Two steel rollers hold a slewing lift arm upright by running round its fixed column. We need the track they run on. Datum: the slewing axis, and the height at which the rollers press.

- Column: tube 219 mm outside, 6 mm wall, up to 1 % over size. The track is slid on from above and must run true to the slewing axis, whatever the tube measures.
- Rollers: 125 mm across, axes 207.5 mm from the slewing axis, treads crowned to a radius of 1,500 mm with the crown at datum height.
- Load: 3.6 kN from each roller, 3.9 kN at some positions, often parked at one spot.
- A plate that turns with the arm hangs 49 mm above the datum.

The hall is dusty and the track is not greased. 200 a year.

The rollers fix the track at 2 × (207.5 − 62.5) = 290 mm. At 3.6 kN the crowned tread touches it over about 10 × 1 mm, with a peak near 680 MPa. Mild steel starts to yield under such a contact at about 390 MPa, so the ring is 450 HB wear plate, hard as delivered.

It is laser cut, then its faces and track are turned. A height of 24 mm leaves 7 mm above and below the contact. The bore is 222 mm, to pass a tube of 221.2. Three flats stand 109.6 mm from the axis; they are dressed where the actual tube touches them. The tube is neither quite round nor quite straight, so a fixture centres the ring on the slewing axis while it is welded. Wear plate can crack beside a cold weld, so it is preheated before it is welded on. The track's edges have 1 mm chamfers.

CAD program (CadQuery, mm):

```python
"""Track ring. z = 0 is its underside; the rollers press at z = 12. Its bore passes a tube that is 1 % over size; three flats are dressed to the tube."""

import math

import cadquery as cq

COLUMN_D = 219
TRACK_D = 290
TRACK_T = 24
TRACK_BORE = 222

bore = (
    cq.Workplane("XY")
    .circle(TRACK_BORE / 2)
    .extrude(TRACK_T)
    .intersect(
        cq.Workplane("XY")
        .polygon(3, 2 * (COLUMN_D / 2 + 0.1) / math.cos(math.pi / 3))
        .extrude(TRACK_T)
    )
)

result = (
    cq.Workplane("XY")
    .circle(TRACK_D / 2)
    .extrude(TRACK_T)
    .edges("%CIRCLE")
    .chamfer(1)
    .cut(bore)
)
```
